- Joins a tilting touchscreen to the rail it slides on.
- Datum: centre of the rail's top face. The rail is 141 mm long, 8 mm wide here, with a 20 mm flange from 7.5 to 11 mm below. M4 screws come up at ±43 mm, their tips 7.4 mm above datum.
- Tilt axis: 18 mm above datum, along the rail. Round it lies the screen's barrel, 123 mm long and 17 mm in diameter.
- From each barrel end comes a hinge tang, 3 mm thick, 11.3 x 12.2 mm, with an M3 thread 67.2 mm from centre. Each carries 0.4 N m.
- Two barrel lugs, 16 mm wide at ±25 mm, must be stopped after 44° of tilt, with the screen at 47.5° and 3.5° to the rail's top face. Their flanks lie 3 and 6 mm down the screen from the axis, their tips 11.5 mm behind it. Worst case: 30 N, 112 mm from the axis.
- The slider on the rail is 48 mm long and must stop 46.5 mm each way.
- Visible, wiped with ethanol; 3,000 yearly.

One PC-ABS moulding can be bar, hinge mount and stops at once. A low bar covers the rail, and a cheek rises at each end. The cheeks stand 124 mm apart, leaving about 0.5 mm at each end of the barrel.

An M3 screw from below clamps each tang to a flat floor in its cheek; the hinge's torque pulls on it with 400/6.1 = 66 N. The ends of the carriage reach down over the rail's ends, 141.2 mm apart, and stop the slider at both ends of its travel. Their draft brings them to 141.0 mm at the rail's top, where the 141 mm rail would have no play, while the moulding alone may scatter by some 0.3 mm. Ends set further apart would stop the slider too late, so each has a relief 0.3 mm deep over the rail's section alone. The rail then has 0.3 mm at each end, and the slider, which is cut out round the rail, still meets the ends beside the rail's stem after 46.5 mm. The reliefs open downward, as the mould does, and leave 1.3 mm of wall before the hollows behind them.

The bar is hollow, with a top 2 mm thick. Bosses and ribs carry it on the rail, and hexagonal pockets 7.2 mm across flats keep the M4 lock nuts from turning. Two slots through the top catch the lugs. At 30 N the hinges take 0.8 of 3.4 N m; the rest, at 8.7 mm from the axis when the screen is leaned back, puts some 150 N on each lug, spread over 16 mm of edge.

The part in FreeCAD (millimetres):

```python
"""Carriage. Its origin lies on the rail's underside, 11 mm below the brief's datum; x runs along the rail, z up through its top face."""

import math

import FreeCAD as App
import Part
from FreeCAD import Vector

WALL = 2.5
DRAFT = 1
SLOPE_ANGLE = 37.5
RIM_UNDER = 11
RAIL_H = RIM_UNDER
RAIL_W, RAIL_FLANGE, RAIL_STEM = 20, 3.5, 8
UPPER_L = 141
UPPER_SCREWS = (-43, 43)
NUT_FLOOR = RAIL_H + 2
CARRIAGE_L = 154
CHEEK_X = 62
CHEEK_R = 10.5
BAR_TOP = 20
PIVOT_Z = 29
TANG_T, TANG_X = 3, 67.2
TILT, SWING = 27, 22
STOP_LUGS, STOP_LUG_W, STOP_LUG = (-25, 25), 16, (-6, -3, 11.5)  # the last, from the tilt axis: their flanks' places up the screen and their tip's behind it
SIDES = (1, -1)


def tan(degrees):
    return math.tan(math.radians(degrees))


def rectangle(size_x, size_y, z, at, radius):
    """The outline of a rectangle at that height, with round corners if it has a radius."""
    x, y = size_x / 2 - radius, size_y / 2 - radius
    corners = [Vector(at[0] + sx * x, at[1] + sy * y, z) for sx, sy in ((1, 1), (-1, 1), (-1, -1), (1, -1))]
    if not radius:
        return Part.makePolygon(corners + corners[:1])
    arcs = [Part.makeCircle(radius, c, Vector(0, 0, 1), 90 * i, 90 * i + 90) for i, c in enumerate(corners)]
    edges = []
    for arc, following in zip(arcs, arcs[1:] + arcs[:1]):
        edges += [arc, Part.makeLine(arc.Vertexes[-1].Point, following.Vertexes[0].Point)]
    return Part.Wire(edges)


def hexagon(flat_r, z, x):
    """The outline of a hexagon at that height, with a corner on +x."""
    r = flat_r / math.cos(math.radians(30))
    return Part.makePolygon([
        Vector(x + r * math.cos(math.radians(60 * (i % 6))), r * math.sin(math.radians(60 * (i % 6))), z)
        for i in range(7)
    ])


def block(size_x, size_y, z0, z1, at=(0, 0), radius=0, taper=DRAFT):
    """A block of that size at z0, which narrows toward z1."""
    inset = abs(z1 - z0) * tan(taper)
    start = rectangle(size_x, size_y, z0, at, radius)
    end = rectangle(size_x - 2 * inset, size_y - 2 * inset, z1, at, radius - inset if radius else 0)
    return Part.makeLoft([start, end], True, True)


def pin(d, z0, z1, at=(0, 0), taper=0):
    """A round of that size at z0, which narrows toward z1."""
    h = abs(z1 - z0)
    base, direction = Vector(at[0], at[1], z0), Vector(0, 0, 1 if z1 > z0 else -1)
    if taper:
        return Part.makeCone(d / 2, d / 2 - h * tan(taper), h, base, direction)
    return Part.makeCylinder(d / 2, h, base, direction)


def carriage_room():
    top, floor = BAR_TOP - 2, PIVOT_Z - TANG_T / 2 - WALL
    room = block(2 * CHEEK_X, 2 * CHEEK_R - 4, RAIL_H, top, radius=1)
    for x in UPPER_SCREWS:  # bosses, and ribs that bear along the edges of the rail's stem
        room = room.cut(pin(12, top, RAIL_H, (x, 0), DRAFT))
        room = room.cut(block(1.4, 2 * CHEEK_R, top, RAIL_H, (x, 0)))
        for y in (-3.3, 3.3):
            room = room.cut(block(28, 1.6, top, RAIL_H, (math.copysign(CHEEK_X - 13, x), y)))
    parts = [block(UPPER_L + 0.2, 4 * CHEEK_R, 0, RAIL_H, taper=0.5)]  # its ends stop the slider
    for wide, high in ((RAIL_W, RAIL_FLANGE + 0.3), (RAIL_STEM, RAIL_H)):  # reliefs in them, which give the rail's ends play
        parts.append(block(UPPER_L + 0.8, wide + 0.6, 0, high, taper=0.5))
    for side in SIDES:
        parts.append(block(6.8, 2 * CHEEK_R - 4, RAIL_H, floor, (side * (TANG_X - 0.1), 0), 1, 0.5))
        parts += [block(3, 7.6, 0, floor, (side * 73.7, y), 0.6, 0.5) for y in (-4.7, 4.7)]
    return room.fuse(parts).removeSplitter()


def stop_slot():
    """The ends of the slots in the carriage, which the barrel's lugs meet at both ends of the tilt."""
    low, high, tip = STOP_LUG
    upright, leaned = (math.radians(SLOPE_ANGLE + 90 + TILT + swing) for swing in (-SWING, SWING))
    return high * math.cos(upright) - tip * math.sin(upright), (low - (BAR_TOP - PIVOT_Z) * math.sin(leaned)) / math.cos(leaned)


def carriage_profile():
    """The carriage's cross-section, with its upper corners rounded."""
    foot = CHEEK_R + PIVOT_Z * tan(0.6)
    y, z, r = CHEEK_R - 0.1, PIVOT_Z + CHEEK_R, CHEEK_R - 0.3
    lean = math.atan2(foot - y, z)
    t = r * math.tan(math.pi / 4 - lean / 2)  # from the sharp corner to the ends of its arc
    middle = math.pi / 4 + lean / 2
    half = [
        (foot, 0),
        (y + t * math.sin(lean), z - t * math.cos(lean)),
        (y - t + r * math.cos(middle), z - r + r * math.sin(middle)),
        (y - t, z),
    ]
    a, b, c, d = [Vector(-CARRIAGE_L, py, pz) for py, pz in half]
    e, f, g, h = [Vector(-CARRIAGE_L, -py, pz) for py, pz in reversed(half)]
    return Part.Face(Part.Wire([
        Part.makeLine(a, b),
        Part.Arc(b, c, d).toShape(),
        Part.makeLine(d, e),
        Part.Arc(e, f, g).toShape(),
        Part.makeLine(g, h),
        Part.makeLine(h, a),
    ]))


carriage = carriage_profile().extrude(Vector(2 * CARRIAGE_L, 0, 0))
carriage = carriage.common(block(CARRIAGE_L + 0.6, 60, 0, 60, taper=0.6))
ends = [e for e in carriage.Edges if abs(e.CenterOfMass.x) > CHEEK_X and e.CenterOfMass.z > 1]
carriage = carriage.makeFillet(0.8, ends)
carriage = carriage.cut(block(2 * CHEEK_X + 0.5, 60, BAR_TOP + 25, BAR_TOP, taper=0.6))
carriage = carriage.cut(carriage_room())
for side in SIDES:  # pockets for the hinges' tangs
    carriage = carriage.cut(block(14, 13, PIVOT_Z + CHEEK_R + 1, PIVOT_Z - TANG_T / 2, (side * (CHEEK_X + 4.7), 0), 0.8))
    carriage = carriage.cut(pin(3.4, PIVOT_Z, PIVOT_Z - 5, (side * TANG_X, 0)))
for x in UPPER_SCREWS:  # pockets for the rail's nuts
    wide = 3.6 + (BAR_TOP - NUT_FLOOR) * tan(0.5)
    carriage = carriage.cut(Part.makeLoft([hexagon(3.6, NUT_FLOOR, x), hexagon(wide, BAR_TOP, x)], True, True))
    carriage = carriage.cut(pin(4.5, NUT_FLOOR, RAIL_H, (x, 0)))
rear, front = stop_slot()
for x in STOP_LUGS:
    carriage = carriage.cut(block(STOP_LUG_W + 0.6, front - rear, BAR_TOP, BAR_TOP - 2, (x, (rear + front) / 2), taper=0))

result = carriage.removeSplitter()
Part.show(result)
```
